- One of two runners on which a 3 kg drone stands and lands. Datum: the runner's middle.
- Two leg fittings slide over it, bored 16.3 mm, each covering 71 to 107 mm from the middle, with its leg at 88. An M3 screw from above enters the runner at ±102 mm and keeps the fitting from turning.
- A rubber foot goes over each end and needs 38 mm of length clear of the fittings. Only the feet touch the ground, just past the runner's ends.
- Ground contacts must lie at least 280 mm apart, so that the craft doesn't tip forward.
- Hard landing: 225 N, shared by the two feet.
- Wet grass, mud and stones.
- 300 a year.

The fittings may tilt with their legs, so I let the runner carry the bending alone. Half of 225 N acts about 70 mm outside each leg, giving 7.9 N m from leg to leg. A tube 16 mm outside with a 1 mm wall has a section modulus of 166 mm³, so the stress is 47 MPa. Phenolic laminate tube carries that and doesn't rust.

The fittings end at 107 mm and the feet need 38, so half the length must be at least 145 mm. I saw the tube to 312 mm: that leaves 11 mm of bare tube between fitting and foot, and puts the ground contacts well over 280 mm apart.

The only other work is two 3.1 mm holes at ±102 mm, drilled in a jig so that they line up. They go through the top wall only, inside the fittings, where the sleeve supports the tube. The lower wall stays whole.

CAD program (build123d, mm):

```python
"""Skid. Its middle is the origin and its length lies along z; +y is up on the drone."""

from build123d import *

LEG_D = 16
LEG_WALL = 1
FOOT_Y = 88
SKID_L = 312
TEE_SCREW_Y = 14


def discs(plane, places, d):
    with BuildSketch(plane) as s:
        with Locations(*places):
            Circle(d / 2)
    return s.sketch


def leg_tube():
    with BuildSketch() as s:
        Circle(LEG_D / 2)
        Circle(LEG_D / 2 - LEG_WALL, mode=Mode.SUBTRACT)
    return s.sketch


with BuildPart() as p:
    extrude(leg_tube(), SKID_L / 2, both=True)
    extrude(discs(Plane.XZ, [(0, s * (FOOT_Y + TEE_SCREW_Y)) for s in (1, -1)], 3.1), -LEG_D, mode=Mode.SUBTRACT)

result = p.part
```
